A ride-on for toddlers is used indoors, so its wheels must roll quietly and leave no marks.

- Hub: polypropylene, with a rim 34 mm wide. Its radius is 60 mm in the middle and 0.3 mm less at the edges. A rib 3 mm wide and 3 mm high runs round the middle.
- The axle sits 74 mm above the floor.
- Load: up to 247 N on one wheel, and 100 N sideways when the child skids the toy round.
- It must not creep off the rim, and a child must not be able to pull it off.
- It meets door sills, bare feet and terrace paving.
- Four per toy, so 120,000 a year.

Between the rim and the floor there are 14 mm to fill with something soft and light. EVA foam does that, and it is injected straight round the hub in a cooled mould, so no stretching or gluing is needed.

The foam closes over the hub's 3 mm rib. A 100 N side push bears on about 1,160 mm² of rib face, under 0.1 MPa on average, so the tyre does not hang on its bond alone.

The section is 35 mm wide near the rim, standing 0.5 mm past it on each side, and 33.5 mm at the tread. The tread is crowned by about 2.5 mm. That shape lets the two mould halves draw away from a parting line in the middle, where a seam 0.2 mm high remains. The shoulders are rounded 3 mm for bare feet. Marking and wear are to be tested on real floors.

The model, in FreeCAD:

```python
"""Tyre."""

from math import radians, sqrt, tan
import FreeCAD as App
import Part
from FreeCAD import Vector

WHEEL_R, TYRE_W, TREAD_W, TYRE_CROWN, TYRE_EDGE = 74, 35, 33.5, 2.5, 3
SEAM_W, SEAM_H = 0.8, 0.2
RIM_R, HUB_W = 60, 34
DRAFT = 1
SHUT_OFF = 3
KEY_W, KEY_H = 3, 3  # rib round the rim that keys the tyre


def lean(height, angle=DRAFT):
    return height * tan(radians(angle))


def rim_profile():
    """The face that hub and tyre share, from the inner side to the outer."""
    half = [(RIM_R - lean(HUB_W / 2), HUB_W / 2), (RIM_R, KEY_W / 2), (RIM_R + KEY_H, KEY_W / 2 - lean(KEY_H, SHUT_OFF))]
    return [(r, -z) for r, z in half] + half[::-1]


def flipped(point):
    return Vector(point.x, 0, -point.z)


def revolved(wire):
    return Part.Face(wire).revolve(Vector(0, 0, 0), Vector(0, 0, 1), 360)


shoulder = Vector(WHEEL_R - TYRE_CROWN, 0, TREAD_W / 2)
lip = Vector(RIM_R + 1, 0, TYRE_W / 2)

# circle of the tread, through both shoulders and the crown
crown = Vector(WHEEL_R - SEAM_H, 0, 0)
rise = crown.x - shoulder.x
tread_r = (shoulder.z**2 + rise**2) / (2 * rise)
tread_centre = Vector(crown.x - tread_r, 0, 0)

# rounded shoulder, tangent to the side wall and the tread
wall = (shoulder - lip).normalize()
inward = Vector(wall.z, 0, -wall.x)
start = lip + inward * TYRE_EDGE - tread_centre
along = start.dot(wall)
reach = -along + sqrt(along**2 - start.dot(start) + (tread_r - TYRE_EDGE) ** 2)
edge_centre = tread_centre + start + wall * reach
outward = (edge_centre - tread_centre).normalize()
wall_end = edge_centre - inward * TYRE_EDGE
edge_mid = edge_centre + (outward - inward).normalize() * TYRE_EDGE
tread_end = tread_centre + outward * tread_r

rim = [Vector(r, 0, z) for r, z in rim_profile()]
points = [flipped(wall_end), flipped(lip), *rim, lip, wall_end]
edges = [Part.LineSegment(a, b).toShape() for a, b in zip(points, points[1:])]
edges += [
    Part.Arc(wall_end, edge_mid, tread_end).toShape(),
    Part.Arc(tread_end, crown, flipped(tread_end)).toShape(),
    Part.Arc(flipped(tread_end), flipped(edge_mid), flipped(wall_end)).toShape(),
]
tyre = revolved(Part.Wire(edges))

# mould seam
seam_points = [
    Vector(WHEEL_R - 2 * SEAM_H, 0, -SEAM_W),
    Vector(WHEEL_R, 0, 0),
    Vector(WHEEL_R - 2 * SEAM_H, 0, SEAM_W),
]
seam = revolved(Part.makePolygon(seam_points + seam_points[:1]))

result = tyre.fuse(seam).removeSplitter()
Part.show(result)
```
